Rear air housing for a spindle motor. Distances are from the shaft's axis and, rearward, from the stator core's rear end.

- It leads air from a fan, 200 mm in diameter and 80 mm long, into ducts on the core's four sides. The duct panels' outer faces are 127 mm from the axis.
- The fan hangs on a 232 mm grille with four M5 screws on a 218 mm circle, at 45°. Both draw out rearward; the fan weighs 2.1 kg.
- The rear shield has M10 threads left, right and below, 13 mm back, in seats 127.4 mm out that lean in 1° rearward. Hoist rings can replace the side screws.
- A shelf on the shield, 102 mm wide at the core and narrowing evenly to 98 mm at its end, passes out at the top and ends 114 mm back. It carries a terminal box, whose underside is 139 mm up; the cowl must come off past it.
- An encoder cover's screws end 120 mm back.
- The motor may end 321 mm back.
- Coolant splashes. 3,000 a year.

The air has to go from a round fan to four flat sides, past a shelf. That shape suits a die casting, so I use A380 with 4 mm walls.

- **Mouth:** square with cut corners, 256 mm inside. It slips over the panels with 1 mm of room.
- **Rear:** the shroud passes into a round barrel round the fan. A foot below keeps its square outline farther back.
- **Shelf slot:** 105 mm wide and open at the mouth, narrowing with the shelf to 100 mm, so the cowl slides off rearward with the terminal box in place. A hood closes round the shelf's end.
- **Fan opening:** 204 mm, which lets the 200 mm fan out. The end wall is 239 mm back, so the fan stops 39 mm behind the encoder's screws and air can spread.
- **Threads:** bosses make the 4 mm end wall 9 mm thick for the M5 screws.
- **Seats:** three 11 mm holes. The shield backs the wall there, so screws and hoist rings clamp solid metal.

The walls taper by at least 1° rearward, to leave the die. A slide forms the slot.

The model, in CadQuery:

```python
"""Cowl.

z = 0 is its mouth, 22 mm ahead of the core's rear end; z points rearward and y up.
Names in _Y, SHIELD_END and COWL_END are stations along the shaft, where the core's rear end is at 355.
"""

import math
import cadquery as cq

HALF = 125  # half the width of flange and stator
DRAFT = 1
SLOPE = math.tan(math.radians(DRAFT))
COWL_Y = 333
SHIELD_END = 469
SHELF_W = 102
COWL_HALF, COWL_WALL, COWL_CORNER, COWL_REAR_CORNER, COWL_R = 128, 4, 106, 93, 126  # its mouth lies over the panels
COWL_BREAK_Y, COWL_STEP_Y, FOOT_Y, FOOT_TOP, COWL_END, COWL_SCREW_Y = 424, 455, 528, -56, 594, 368
COWL_TAPER = 1.5  # of barrel, hood and foot
HOOD_W, HOOD_Y = 124, 479  # round the shelf's end
SHELF_SLOT_DRAFT = 5  # along the slide that forms the slot for the shelf
FAN_D = 200
GRILLE_CIRCLE = 218


def cowl_screw_places(station):
    """On the cowl's inside, for a piece whose z = 0 lies at that station."""
    seat = COWL_HALF - (COWL_SCREW_Y - COWL_Y) * SLOPE
    return [
        cq.Location((0, 0, 0), (0, 0, 1), 90 * k)
        * cq.Location((seat, 0, COWL_SCREW_Y - station), (0, 1, 0), 90 - DRAFT)
        for k in (0, 2, 3)
    ]


def octagon(half, corner, radius):
    points = [
        (half, -corner), (half, corner), (corner, half), (-corner, half),
        (-half, corner), (-half, -corner), (-corner, -half), (corner, -half),
    ]
    return cq.Sketch().polygon(points + points[:1]).vertices().fillet(radius).reset()


def tapered(profile, height, taper):
    """A prism on the profile, with sharp corners kept sharp; it narrows upward if the taper is positive."""
    base = profile.reset().wires().val()
    tip = base.offset2D(-height * math.tan(math.radians(taper)), "intersection")[0]
    return cq.Solid.makeLoft([base, tip.moved(cq.Location((0, 0, height)))])


def cowl_body(wall=0):
    """The cowl's outside, or with a wall its inside: a square shroud, a round barrel, a hood and a foot."""
    half = COWL_HALF + COWL_WALL - wall
    bend = COWL_BREAK_Y - COWL_Y
    step, hood, foot, end = [y - COWL_Y - wall for y in (COWL_STEP_Y, HOOD_Y, FOOT_Y, COWL_END)]
    at_step = cq.Location((0, 0, step))

    outlines = [
        octagon(half - z * SLOPE, corner - 0.41 * wall - z * SLOPE * 0.41, 8 - wall)
        for z, corner in ((0, COWL_CORNER), (bend, COWL_CORNER), (step, COWL_REAR_CORNER))
    ]
    body = (
        cq.Workplane("XY")
        .placeSketch(*[o.moved(cq.Location((0, 0, z))) for z, o in zip((0, bend, step), outlines)])
        .loft(ruled=True)
    )

    depth = half - step * SLOPE
    roof = (
        cq.Sketch()
        .push([(0, depth / 2)])
        .rect(HOOD_W - 2 * wall, depth)
        .reset()
        .vertices()
        .fillet(6 - wall)
    )
    body = body.union(cq.Workplane(obj=tapered(roof, hood - step, COWL_TAPER).moved(at_step)))
    body = body.faces(">Z").edges().fillet(5 - wall)

    sole = (
        outlines[-1]
        .push([(0, FOOT_TOP - wall + half)])
        .rect(4 * half, 2 * half, mode="s")
        .reset()
        .vertices(">Y")
        .fillet(6 - wall)
    )
    body = body.union(cq.Workplane(obj=tapered(sole, foot - step, COWL_TAPER).moved(at_step)))
    body = body.faces(">Z").edges().fillet(5 - wall)

    barrel = cq.Solid.makeCone(
        COWL_R - wall,
        COWL_R - wall - (end - step) * math.tan(math.radians(COWL_TAPER)),
        end - step,
        pnt=cq.Vector(0, 0, step),
    )
    body = body.union(cq.Workplane(obj=barrel))
    return body.faces(">Z").edges().fillet(6 - wall)


def cowl_slot(height=2 * COWL_WALL):
    """The slot for the shield's shelf, which widens outward."""
    length, half = SHIELD_END - COWL_Y + 1, (SHELF_W + 3) / 2
    tip = half - length * SLOPE
    profile = cq.Sketch().polygon([(0, -half), (length, -tip), (length, tip), (0, half), (0, -half)])
    plane = cq.Plane(origin=(0, HALF, 0), xDir=(0, 0, 1), normal=(0, 1, 0))
    return cq.Workplane(obj=tapered(profile, height, -SHELF_SLOT_DRAFT).moved(plane.location))


def cowl_casting():
    end = COWL_END - COWL_Y
    # the fan's opening
    opening = cq.Solid.makeCone(
        FAN_D / 2 + 2.5, FAN_D / 2 + 2, COWL_WALL, pnt=cq.Vector(0, 0, end - COWL_WALL)
    )
    # bosses
    boss = cq.Solid.makeCone(4.5, 5, 5, pnt=cq.Vector(0, 0, -5))
    bosses = (
        cq.Workplane("XY", origin=(0, 0, end - COWL_WALL))
        .polarArray(GRILLE_CIRCLE / 2, 45, 360, 4)
        .eachpoint(lambda place: boss.moved(place), True)
    )
    return (
        cowl_body()
        .cut(cowl_body(COWL_WALL))
        .cut(cowl_slot())
        .cut(cq.Workplane(obj=opening))
        .union(bosses)
    )


cowl = cowl_casting()
for place in cowl_screw_places(COWL_Y):
    cowl = cowl.cut(cq.Workplane(cq.Plane(place)).circle(5.5).extrude(1.5 * COWL_WALL, both=True))
cowl = cowl.cut(
    cq.Workplane("XY", origin=(0, 0, COWL_END - COWL_Y))
    .polarArray(GRILLE_CIRCLE / 2, 45, 360, 4)
    .circle(2.5)
    .extrude(-12)
)

result = cowl
```
